Close the end of a bearing housing on a lathe spindle, keeping grease in and dust out without rubbing. The same piece serves both ends. Distances are from the housing's end face.

Inward: the housing bore is 74.98 mm, and the turning bearing ring begins 7 mm deep. Through the middle runs a smooth 60 mm diameter at up to 2,600 rpm. Outward: at one end the back of a turning flange lies at 4 mm, with a 91 mm lip reaching back to 2 mm from the housing. At the other end, spanner slots in the 60 mm part begin at 3.5 mm.

The housing has four M3 threads, 8 mm deep, on an 82 mm circle. Old grease must be able to escape when new is pumped in. There is no load beyond grease pressure. 1,200 a year.

The gap to the turning part does the sealing, so bore, spigot and seating face are turned in one chucking from mild steel. The 60.5 mm bore leaves 0.25 mm all round. Two grooves in it, 1.5 mm wide and 63.5 mm in diameter, hold a ring of grease that stops dust; fresh grease pushes the old out past them.

The 74.9 mm spigot slips into the housing and is 6 mm long, 1 mm short of the bearing ring. The plate is 90 mm across and 3 mm thick. Inside the flange's lip that leaves 0.5 mm around and 1 mm in front, a second bend for dust to pass. At the other end it stops short of the spanner slots.

With so little room, screw heads cannot stand proud, so the four holes are countersunk. The piece is blackened against rust.

The part in CadQuery (millimetres):

```python
"""Bearing cover. Screwed to the housing's end; its grooves seal without rubbing, and fresh grease pushes the old out through them."""

import cadquery as cq

CAP_D, CAP_T, CAP_BORE, CAP_SPIGOT = 90, 3, 60.5, (74.9, 6)
CAP_SCREWS = 4
CAP_CIRCLE = 82
CAP_HOLE = 3.4
CAP_SINK = 6.72
GREASE_W, GREASE_D, GREASE_AT = 1.5, 63.5, (-4.5, 0)
EDGE = 0.5

spigot = (
    cq.Workplane("XY")
    .circle(CAP_SPIGOT[0] / 2)
    .extrude(-CAP_SPIGOT[1])
    .faces("<Z")
    .edges()
    .chamfer(EDGE)
)

cover = (
    cq.Workplane("XY")
    .circle(CAP_D / 2)
    .extrude(CAP_T)
    .union(spigot)
    .faces(">Z")
    .workplane(origin=(0, 0, 0))
    .hole(CAP_BORE)
)

for z in GREASE_AT:
    groove = cq.Workplane("XY", origin=(0, 0, z)).circle(GREASE_D / 2).extrude(GREASE_W)
    cover = cover.cut(groove)

cover = (
    cover.faces(">Z")
    .workplane(origin=(0, 0, 0))
    .polarArray(CAP_CIRCLE / 2, 180 / CAP_SCREWS, 360, CAP_SCREWS)
    .cskHole(CAP_HOLE, CAP_SINK, 90)
)

result = cover
```
